Engine and generator stand on a mower's deck, with a belt between them that needs room underneath. Positions are mm left / behind the engine's shaft, heights above the deck.

The engine's foot is at height 36. It has a 125 spigot and four M10 threads on a 200 circle, at 45 degrees. The generator's axis is at 178/-124.5. It slides along the line between the shafts, 30 inward and 15 outward, on two M10 carriage bolts 72 to each side of that line. Its shaft boss is 25 across. Beyond it, 77 from its axis, stands an 8 mm lug with a 16 mm tab for the belt's draw bolt. The pulleys fill heights 5 to 28.

The deck has M10 nuts at -112 and 225 left, each at -246 and 151 behind. Engine and generator weigh 39 kg; count on three times that in a drop. We make 300 a year.

The belt has to pass between deck and engine, so the plate is a hat section: a raised top with a foot at front and rear. It is laser-cut from 5 mm S235, bent four times and powder coated. With the top at 36 mm, 31 mm stay free below, 3 mm more than the pulleys need.

The top spans 345 mm. In a drop, 39 x 9.81 x 3 = 1,148 N in its middle bends it with 99 N m. Beside the spigot hole 265 mm of width is left, which gives 90 MPa, even if the engine's foot adds no stiffness.

The generator's bolts run in slots with nearly square ends, 11 mm wide, which stop the carriage bolts' necks from turning. But a DIN 603 neck is 5.4 to 6.6 mm long. With its head straight against the 5 mm plate it would stand up to 1.6 mm proud, and the nut would pull the neck against the generator and leave it loose on the plate. So each bolt gets an M14 washer, 15 x 28 x 2.5, under its head, which leaves 2.9 to 4.1 mm of neck in the slot: enough to stop it turning, and always below the plate's top. The bolts are M10 x 45, to make up for the washer. With the generator fully outward, the front washer still lies 3.9 mm clear of the plate's front bend. A 34 mm slot clears the generator's shaft over its 45 mm of travel. A further slot places the draw bolt's lug for welding.

The feet are 42 mm deep, with 11 mm holes over the deck's nuts.

CAD program (CadQuery, mm):

```python
"""Engine plate. A hat section under engine and generator; the belt runs inside it.
The origin lies on the engine's shaft in the plate's top face, 36 above the deck; x points left and y behind."""

from math import atan2, degrees
import cadquery as cq

SIDES = (1, -1)  # of the line between the shafts
TAB_L, TAB_PLAY = 16, 0.3  # a tab in a laser-cut slot places the draw bolt's lug for welding
LINK_T = 8
DECK_Z = 141
ENGINE_Z, ENGINE_PILOT_D, ENGINE_BOLT_R = 177, 125, 100
PLATE_T, PLATE_X, PLATE_Y, PLATE_FOOT, PLATE_BOLT_XS = 5, (-130, 260), (-220, 125), 42, (-112, 225)
GENERATOR_AT = (178, -124.5)
GENERATOR_EAR_Y = 72
GENERATOR_SLIDE = (-30, 15)
BELT_LUG_X = 77
CLEARANCE = {3: 3.4, 4: 4.5, 5: 5.5, 6: 6.6, 8: 9, 10: 11, 12: 13.5}

GENERATOR_TURN = degrees(atan2(GENERATOR_AT[1], GENERATOR_AT[0]))
slide_x = sum(GENERATOR_SLIDE) / 2
GENERATOR_EARS = [(slide_x, k * GENERATOR_EAR_Y) for k in SIDES]
PLATE_BOLT_YS = [y + k * (PLATE_FOOT - 16) for y, k in zip(PLATE_Y, (-1, 1))]
PLATE_BOLTS = [(x, y) for x in PLATE_BOLT_XS for y in PLATE_BOLT_YS]

(y0, y1), low, slide = PLATE_Y, DECK_Z + PLATE_T - ENGINE_Z, GENERATOR_SLIDE[1] - GENERATOR_SLIDE[0]
bottom = low - PLATE_T
r_in, r_out = PLATE_T, 2 * PLATE_T  # of the bends

plate = (
    cq.Workplane("YZ", origin=(PLATE_X[0], 0, 0))
    # upper side
    .moveTo(y0 - PLATE_FOOT, low)
    .lineTo(y0 - r_in, low)
    .tangentArcPoint((r_in, r_in))
    .lineTo(y0, -r_out)
    .tangentArcPoint((r_out, r_out))
    .lineTo(y1 - r_out, 0)
    .tangentArcPoint((r_out, -r_out))
    .lineTo(y1, low + r_in)
    .tangentArcPoint((r_in, -r_in))
    .lineTo(y1 + PLATE_FOOT, low)
    # lower side
    .lineTo(y1 + PLATE_FOOT, bottom)
    .lineTo(y1 + r_in, bottom)
    .tangentArcPoint((-r_out, r_out))
    .lineTo(y1 - PLATE_T, -r_out)
    .tangentArcPoint((-r_in, r_in))
    .lineTo(y0 + r_out, -PLATE_T)
    .tangentArcPoint((-r_in, -r_in))
    .lineTo(y0 + PLATE_T, low + r_in)
    .tangentArcPoint((-r_out, -r_out))
    .lineTo(y0 - PLATE_FOOT, bottom)
    .close()
    .extrude(PLATE_X[1] - PLATE_X[0])
    .edges("|Z")
    .edges("<Y or >Y")
    .fillet(10)
)

holes = (
    cq.Workplane("XY")
    .circle(ENGINE_PILOT_D / 2 + 0.2)
    .polarArray(ENGINE_BOLT_R, 45, 360, 4)
    .circle(CLEARANCE[10] / 2)
    .pushPoints(PLATE_BOLTS)
    .circle(CLEARANCE[10] / 2)
    .extrude(bottom)
)

generator = cq.Workplane("XY").center(*GENERATOR_AT).transformed(rotate=(0, 0, GENERATOR_TURN))
shaft_slot = generator.pushPoints([(slide_x, 0)]).slot2D(slide + 34, 34).extrude(bottom)
ear_slots = (
    generator.pushPoints(GENERATOR_EARS)
    .rect(slide + CLEARANCE[10], CLEARANCE[10])  # an M14 washer under each bolt's head keeps its neck below the plate's top
    .extrude(bottom)
    .edges("|Z")
    .fillet(0.5)
)
lug_slot = (
    generator.pushPoints([(BELT_LUG_X + LINK_T / 2, 0)])
    .rect(LINK_T + TAB_PLAY, TAB_L + TAB_PLAY)
    .extrude(bottom)
)

result = plate.cut(holes).cut(shaft_slot).cut(ear_slots).cut(lug_slot)
```
